Carries battery and electronics between a combat robot's side plates (inner faces y ±40.5). Millimetres; x rearward from the left front axle, y right, z above floor.

- Pack 17×34×13 centred x 36.8, y −18, underside z 11.6; removed downward, two plugs leaving rightward.
- Hatch 1.2 thick: front tabs 7 wide at y −28 and −7, M2 screw at x 49.4, y −22.
- Control board 18×24×1.2 centred x 37.1, y −19, underside z 28. Its 0.8 aerial lead leaves under its right end at x 37.5.
- Strip that holds the board's right end: underside z 30.6, 2 mm screw at x 32, y −2.2, keel 2.4 wide and 1.4 deep, pointing 48° left of rearward.
- Gearmotor 12×10×24 on the left plate, axis x 64, z 18.
- Left-plate holes (x, z): M3 (35.5, 8.3); M2 (40.2, 10.3), (58.1, 26.8), (69.9, 9.2). Right: M2 (32.6, 9.8), (39.6, 6.4).
- Switch 12.7×12.7×6.35 at y 0, rear end x 78.3; the rear truss, its web from x 78.5, shuts it in, and the truss's jaws, 8.6 wide, grip switch and support, 7.25 together, from z 11.6.
- Sockets 6.4×3.6 and 7.2×4, fuse 2.8 diameter, balance plug 9.8×4.2.
- Weapon sweeps radius 36 about x −11, z 40.
- Hits throw the pack with 48 N.
- One yearly.

Nearly everything here needs a seat, and both plates need a tie, so I make one ABS print. It stands on its front wall while printing, so the beads run from plate to plate, along the load. Supports are accepted for a single piece a year.

The battery box is open below, with 0.5 mm play round the pack, 1 mm walls and a 1.2 mm front wall with two slots for the hatch's tabs. Its right end has an 11 mm wide window, open below, so the leads rise with the pack. The nearest corner clears the weapon by 2.7 mm.

The roof carries two rails and lips for the board. To the left, a square sleeve takes the gearmotor. To the right, a 0.9 mm floor, the front wall and a rib run on to a foot with two pilot holes. At the rear the floor and the 6.35 mm switch make up the jaws' 7.25 mm. Sockets, fuse and balance plug sit in pockets on the floor.

The model, in CadQuery:

```python
"""Chassis tray. Battery box, board rails, left motor sleeve, floor and tie to the right plate in one print, in the robot's own axes."""

import math
import cadquery as cq

WHEELBASE = 64
AXLE_Z = 18
M3_PRINTED = 3.4
PILOT = 1.6  # for 2 mm thread-forming screws
LEAD_IN = 0.3
NUT_PLAY = 0.2
HALF_GAP = 40.5
TRUSS_X = 77
SIDE_BOLT = (35.5, 8.3)
TRAY_SCREW = (40.2, 10.3)
TIE_SCREWS = [(32.6, 9.8), (39.6, 6.4)]  # hold the tray to the right plate
TRUSS_SET_BACK = 1.5  # from the screws to the web
N20_W = 12
N20_H = 10
HOLDER_W, HOLDER_H, HOLDER_L = 16, 13.6, 20
HOLDER_PLAY = 0.3
RELIEF_WALL, RELIEF_COLLAR = 0.9, 2  # the sleeve bears on the motor at its two ends only
EAR_R, EAR_L, EAR_RISE = 2.1, 9.6, 8.8
EARS = [(side * (EAR_R - HOLDER_W / 2), side * EAR_RISE) for side in (1, -1)]
PACK_W, PACK_L, PACK_H = 17, 34, 13
PACK_X, PACK_FLOOR = 36.8, 11.6
WALL, FRONT_WALL, THIN_WALL, PACK_PLAY = 1, 1.2, 0.9, 0.5
BOX_FRONT = PACK_X - PACK_W / 2 - PACK_PLAY - FRONT_WALL
BOX_REAR = PACK_X + PACK_W / 2 + PACK_PLAY + WALL
BOX_TOP = PACK_FLOOR + PACK_H + PACK_PLAY + WALL
BOX_END = 0.5
PACK_RIGHT = BOX_END - WALL - PACK_PLAY
PACK_LEFT = PACK_RIGHT - PACK_L
DECK_X = 50.2  # where the roof begins to fall toward the motor's sleeve
LEAD_WINDOW_W, LEAD_WINDOW_H = 11, 7.5  # the pack's two plugs pass through it
LUG_L = HALF_GAP + PACK_LEFT - PACK_PLAY
LUG_FLOOR, LUG_FRONT, LUG_REAR = 4.5, 31.3, 42.4
BOLT_FLATS = 5.5
BOLT_SEAT = 2.5
STOP_RIB_XS = (32, 41.6)  # the pack's left end bears on them
HATCH_SCREW = (BOX_REAR + 2.6, -22)
HATCH_T = 1.2
INSERT_D, INSERT_L, INSERT_BOSS_D = 3, 3, 6.4  # M2 heat-set insert
TAB_YS, TAB_W, TAB_PLAY, SILL_H = (-28, -7), 7, 0.2, 1.6  # the hatch's front edge hangs in two slots
SKIRT_FLOOR = PACK_FLOOR - HATCH_T - TAB_PLAY - SILL_H
FLOOR_TOP = PACK_FLOOR + THIN_WALL
FLOOR_REAR = TRUSS_X + TRUSS_SET_BACK - 0.2
TIE_END, TIE_WALL_H, TIE_BOSS_R = 32, 4.5, 2.1
TIE_RIB_DROP = 5
TIE_FLANGE_W, TIE_FLANGE_L = 5, 22  # the roof runs out along the top of that wall
FLOOR_CORNERS = [(BOX_FRONT, BOX_END), (BOX_REAR - WALL, BOX_END), (BOX_REAR - WALL, -21.5), (65, -21.5), (68, -8), (FLOOR_REAR, -8), (FLOOR_REAR, 8),
                 (61, 8), (55, 14), (55, 22), (43, TIE_END), (BOX_FRONT, TIE_END)]
BOARD_W = 18
BOARD_L = 24
BOARD_T = 1.2
BOARD_X, BOARD_Y, BOARD_Z = 37.1, -19, 28
BOARD_TOP = BOARD_Z + BOARD_T
BOARD_PLAY, LEDGE = 0.2, 0.6
RAMP_L, RAMP_W = 7, 4
LIP_L, LIP_T = 1.4, 1  # the board's left end slips under them
POST_W = 8.4
STRIP_X, STRIP_Y, STRIP_ANGLE = 32, -2.2, -48
KEEL_FROM = 2.4
KEEL_W = 2.4
KEEL_H = 1.4
POST_HOLE_L = 4.3
AERIAL_X, AERIAL_D = 37.5, 0.8  # the board grips its lead in a notch of the cross ledge
POST_TOP = BOARD_TOP + KEEL_H
SEAT_PLAY, SEAT_LIP = 0.2, 1.2
SWITCH_W = 12.7
SWITCH_T = 6.35
SWITCH_TAG_Y = 3
FUSE_X = 60
FUSE_Z = 20.4
FUSE_D = 2.8
SADDLE_L = 2.4
POWER_X, POWER_Y, POWER_RISE = 44.2, 15, 1  # where the battery's plug meets its socket
POWER_PLUG = (6.4, 3.6, 6.5, 2)  # wide, high, length of each half, poles
LINK_X, LINK_Y = 52.5, -2  # where the weapon controller's plug meets its socket
LINK_PLUG = (7.2, 4, 6, 3)
POWER_Z, LINK_Z = FLOOR_TOP + POWER_RISE + POWER_PLUG[1] / 2, FLOOR_TOP + LINK_PLUG[1] / 2
CHEEK_H = 2.4
GLUE_LINE = 0.1
XH_W = 9.8
XH_L = 7.5
XH_H = 4.2
XH_X = BOX_FRONT + FRONT_WALL + SEAT_PLAY + XH_W / 2


def motor_sleeve():
    """Square sleeve for an N20 gearmotor (12 x 10), with two screw ears; it runs from y = 0 along +y."""
    relief = (
        cq.Workplane("XY")
        .box(HOLDER_W - 2 * RELIEF_WALL, HOLDER_L - 2 * RELIEF_COLLAR, HOLDER_H - 2 * RELIEF_WALL)
        .edges("not |Y").chamfer(WALL)
        .translate((0, HOLDER_L / 2, 0))
    )
    mouth = cq.selectors.BoxSelector((-N20_W / 2 - WALL, -WALL, -N20_H / 2 - WALL), (N20_W / 2 + WALL, WALL, N20_H / 2 + WALL))
    return (
        cq.Workplane("XZ")
        .rect(HOLDER_W, HOLDER_H).extrude(-HOLDER_L)
        .pushPoints(EARS).circle(EAR_R).extrude(-EAR_L)
        .pushPoints([(x, z / 2) for x, z in EARS]).rect(2 * EAR_R, EAR_RISE).extrude(-EAR_L)
        .moveTo(0, 0).rect(N20_W + HOLDER_PLAY, N20_H + HOLDER_PLAY).cutBlind(-HOLDER_L)
        .pushPoints(EARS).circle(PILOT / 2).cutBlind(-HOLDER_L)
        .cut(relief)
        .faces("<Y").edges(mouth).chamfer(LEAD_IN)
    )


def block(corner, size):
    """Box that runs from its low corner along +x, +y and +z."""
    return cq.Workplane("XY", origin=corner).box(*size, centered=False)


def prism(plane, points, depth):
    """Polygon on a plane, extruded."""
    return cq.Workplane(plane).polyline(points).close().extrude(depth)


def lipped_seat(plane, wide, high, side, depth):
    """Slide with two lips over its open top; it stands on the plane's x axis."""
    def bar(w, h):
        return cq.Workplane(plane).rect(w, h, centered=(True, False)).extrude(depth)

    return (
        bar(wide + 2 * (SEAT_PLAY + side), high + SEAT_PLAY + side)
        .cut(bar(wide + 2 * SEAT_PLAY, high + SEAT_PLAY))
        .cut(bar(wide - 2 * SEAT_LIP, 2 * high))
    )


wall = cq.Plane.named("XZ", (0, -HALF_GAP, 0))
length = BOX_END + HALF_GAP
sleeve_front, sleeve_top = WHEELBASE - HOLDER_W / 2, AXLE_Z + HOLDER_H / 2
seat_left, seat_right = BOARD_Y - BOARD_L / 2 - BOARD_PLAY, BOARD_Y + BOARD_L / 2 + BOARD_PLAY
rail_w, rail_rear = BOARD_X - BOARD_W / 2 + LEDGE - BOX_FRONT, BOARD_X + BOARD_W / 2 - LEDGE
lip_top = BOARD_TOP + BOARD_PLAY + LIP_T
(foot_x, foot_z), (heel_x, heel_z) = TIE_SCREWS

# battery box, open below
tray = prism(wall, [
    (BOX_FRONT, SKIRT_FLOOR), (BOX_FRONT + FRONT_WALL, SKIRT_FLOOR), (BOX_FRONT + FRONT_WALL, BOX_TOP - WALL),
    (BOX_REAR - WALL, BOX_TOP - WALL), (BOX_REAR - WALL, PACK_FLOOR), (BOX_REAR, PACK_FLOOR), (BOX_REAR, BOX_TOP - WALL),
    (rail_rear + rail_w, BOX_TOP - WALL), (rail_rear + rail_w, BOX_TOP), (BOX_FRONT, BOX_TOP),
], -length)
tray = tray.cut(
    cq.Workplane("XY")
    .pushPoints([(BOX_FRONT + FRONT_WALL / 2, y, PACK_FLOOR - HATCH_T / 2) for y in TAB_YS])
    .box(FRONT_WALL, TAB_W + 4 * TAB_PLAY, HATCH_T + 2 * TAB_PLAY)
)

# its end wall, with the window for the pack's leads, open below so that they rise with the pack
window = (
    cq.Workplane("XY", origin=(PACK_X, BOX_END - WALL / 2, FLOOR_TOP))
    .box(LEAD_WINDOW_W, WALL, 2 * LEAD_WINDOW_H)
    .edges("|Y").fillet(1)
)
tray = tray.union(block((BOX_FRONT, BOX_END - WALL, PACK_FLOOR), (BOX_REAR - BOX_FRONT, WALL, BOX_TOP - PACK_FLOOR))).cut(window)

# wall on the plate, and deck between box and sleeve
tray = tray.union(prism(wall, [
    (BOX_FRONT, BOX_TOP), (BOX_FRONT, SKIRT_FLOOR), (LUG_FRONT, LUG_FLOOR), (LUG_REAR, LUG_FLOOR), (sleeve_front, AXLE_Z - HOLDER_H / 2),
    (sleeve_front, sleeve_top), (DECK_X, BOX_TOP),
], -WALL))
tray = tray.union(prism(wall, [
    (BOX_REAR, BOX_TOP), (BOX_REAR, BOX_TOP - WALL), (DECK_X, BOX_TOP - WALL), (sleeve_front, sleeve_top - WALL),
    (sleeve_front, sleeve_top), (DECK_X, BOX_TOP),
], -HOLDER_L))
tray = tray.union(motor_sleeve().translate((WHEELBASE, -HALF_GAP, AXLE_Z)))

# lug for the side bolt and the screw beside it, and two ribs above it that stop the pack
tray = tray.union(block((LUG_FRONT, -HALF_GAP, LUG_FLOOR), (LUG_REAR - LUG_FRONT, LUG_L, FLOOR_TOP - LUG_FLOOR)))
for x in STOP_RIB_XS:
    tray = tray.union(block((x - THIN_WALL / 2, -HALF_GAP, FLOOR_TOP), (THIN_WALL, LUG_L, BOX_TOP - FLOOR_TOP)))
tray = (
    tray
    .cut(cq.Workplane(wall).moveTo(*SIDE_BOLT).circle(M3_PRINTED / 2).extrude(-LUG_L))
    .cut(cq.Workplane(wall).moveTo(*TRAY_SCREW).circle(PILOT / 2).extrude(-LUG_L))
    .cut(
        cq.Workplane("XZ", origin=(0, BOLT_SEAT - HALF_GAP, 0))
        .moveTo(*SIDE_BOLT).polygon(6, (BOLT_FLATS + NUT_PLAY) / math.cos(math.pi / 6)).extrude(BOLT_SEAT - LUG_L)
    )
)

# two rails, two ramps with lips, a cross ledge, and the board's seat in them
for x in (BOX_FRONT, rail_rear):
    tray = tray.union(block((x, seat_left, BOX_TOP), (rail_w, seat_right - seat_left, BOARD_TOP - BOX_TOP)))
for x in (BOX_FRONT, rail_rear + rail_w - RAMP_W):
    tray = tray.union(prism(cq.Plane.named("YZ", (x, 0, 0)), [
        (seat_left - WALL - RAMP_L, BOX_TOP), (seat_left + LIP_L, BOX_TOP), (seat_left + LIP_L, lip_top), (seat_left - WALL, lip_top),
    ], RAMP_W))
tray = tray.union(block((BOX_FRONT, seat_right - WALL, BOX_TOP), (rail_rear + rail_w - BOX_FRONT, WALL, BOARD_Z - BOX_TOP)))
tray = tray.cut(
    cq.Workplane("XY", origin=(BOARD_X, BOARD_Y, BOARD_Z))
    .box(BOARD_W + 2 * BOARD_PLAY, BOARD_L + 2 * BOARD_PLAY, BOARD_T + BOARD_PLAY, centered=(True, True, False))
)
tray = tray.cut(block((AERIAL_X - AERIAL_D / 2, seat_right - WALL, BOARD_Z - AERIAL_D), (AERIAL_D, WALL, AERIAL_D)))

# post for the strip, grooved for its keel; the screw's hole is blind, so that the roof shields the pack
tray = tray.union(block((BOX_FRONT, seat_right, BOX_TOP), (POST_W, BOX_END - seat_right, POST_TOP - BOX_TOP)))
groove = (
    block((KEEL_FROM - BOARD_PLAY, -KEEL_W / 2 - BOARD_PLAY, -KEEL_H), (POST_W, KEEL_W + 2 * BOARD_PLAY, KEEL_H))
    .rotate((0, 0, 0), (0, 0, 1), STRIP_ANGLE)
    .translate((STRIP_X, STRIP_Y, POST_TOP))
)
tray = tray.cut(cq.Workplane("XY", origin=(STRIP_X, STRIP_Y, POST_TOP)).circle(PILOT / 2).extrude(-POST_HOLE_L)).cut(groove)

# floor, and the boss for the hatch's insert
tray = tray.union(prism(cq.Plane.named("XY", (0, 0, PACK_FLOOR)), FLOOR_CORNERS, THIN_WALL))
tray = (
    tray
    .union(cq.Workplane("XY", origin=(*HATCH_SCREW, PACK_FLOOR)).circle(INSERT_BOSS_D / 2).extrude(INSERT_L + WALL))
    .cut(cq.Workplane("XY", origin=(*HATCH_SCREW, PACK_FLOOR)).circle(INSERT_D / 2).extrude(INSERT_L + WALL))
)

# tie: the front wall runs on as a guard for the leads, and a rib under the floor leads to the foot on the right plate
tray = tray.union(prism(cq.Plane.named("YZ", (BOX_FRONT, 0, 0)), [
    (BOX_END, PACK_FLOOR), (TIE_END, PACK_FLOOR), (TIE_END, FLOOR_TOP + TIE_WALL_H), (BOX_END, BOX_TOP),
], FRONT_WALL))
slope = cq.Plane((BOX_FRONT, BOX_END, BOX_TOP), (1, 0, 0), (0, BOX_TOP - FLOOR_TOP - TIE_WALL_H, TIE_END - BOX_END))
tray = tray.union(prism(slope, [(0, 0), (TIE_FLANGE_W, 0), (FRONT_WALL, TIE_FLANGE_L), (0, TIE_FLANGE_L)], -WALL))
tray = tray.union(prism(cq.Plane.named("YZ", (heel_x - FRONT_WALL / 2, 0, 0)), [
    (BOX_END, PACK_FLOOR), (BOX_END + TIE_RIB_DROP, PACK_FLOOR - TIE_RIB_DROP / 2), (TIE_END, heel_z - WALL), (TIE_END, PACK_FLOOR),
], FRONT_WALL))
tray = tray.union(prism(cq.Plane.named("XZ", (0, TIE_END, 0)), [
    (BOX_FRONT, FLOOR_TOP + TIE_WALL_H), (BOX_FRONT, PACK_FLOOR), (foot_x, foot_z), (heel_x, heel_z),
    (heel_x + TIE_BOSS_R, heel_z), (heel_x + TIE_BOSS_R, FLOOR_TOP),
], FRONT_WALL))
foot = (
    cq.Workplane("XZ", origin=(0, HALF_GAP, 0))
    .moveTo((foot_x + heel_x) / 2, (foot_z + heel_z) / 2)
    .slot2D(math.dist(*TIE_SCREWS) + 2 * TIE_BOSS_R, 2 * TIE_BOSS_R, math.degrees(math.atan2(heel_z - foot_z, heel_x - foot_x)))
    .extrude(HALF_GAP - TIE_END + FRONT_WALL)
)
tray = tray.union(foot).cut(
    cq.Workplane("XZ", origin=(0, HALF_GAP, 0)).pushPoints(TIE_SCREWS).circle(PILOT / 2).extrude(HALF_GAP - TIE_END - WALL)
)

# the switch slides in from behind under two lips, up to a stop, and the truss shuts it in
tray = tray.union(lipped_seat(cq.Plane.named("YZ", (FLOOR_REAR, 0, FLOOR_TOP)), SWITCH_W, SWITCH_T, WALL, -2 * SWITCH_W / 3))
tray = tray.union(block((FLOOR_REAR - SWITCH_W - FRONT_WALL, -SWITCH_W / 4, FLOOR_TOP), (FRONT_WALL, SWITCH_W / 2, CHEEK_H)))

# seats for the two sockets, a saddle for the fuse, and a slide that parks the balance plug
for x, y, z, (wide, high, long, _) in ((POWER_X, POWER_Y, POWER_Z, POWER_PLUG), (LINK_X, LINK_Y, LINK_Z, LINK_PLUG)):
    seat = (
        cq.Workplane("XZ", origin=(x, y, FLOOR_TOP))
        .rect(wide + 2 * (GLUE_LINE + THIN_WALL), z - high / 2 + CHEEK_H - FLOOR_TOP, centered=(True, False))
        .extrude(long)
    )
    socket = cq.Workplane("XZ", origin=(x, y, z)).rect(wide + 2 * GLUE_LINE, high).extrude(long)
    tray = tray.union(seat.cut(socket))
saddle = (
    cq.Workplane("YZ", origin=(FUSE_X, SWITCH_TAG_Y, FLOOR_TOP))
    .rect(FUSE_D + 2 * THIN_WALL, FUSE_Z - FLOOR_TOP, centered=(True, False))
    .extrude(SADDLE_L / 2, both=True)
)
fuse = cq.Workplane("YZ", origin=(FUSE_X, SWITCH_TAG_Y, FUSE_Z)).circle((FUSE_D + GLUE_LINE) / 2).extrude(SADDLE_L / 2, both=True)
tray = tray.union(saddle.cut(fuse))
tray = tray.union(lipped_seat(cq.Plane.named("XZ", (XH_X, TIE_END - FRONT_WALL, FLOOR_TOP)), XH_W, XH_H, THIN_WALL, XH_L / 2))

result = tray
```
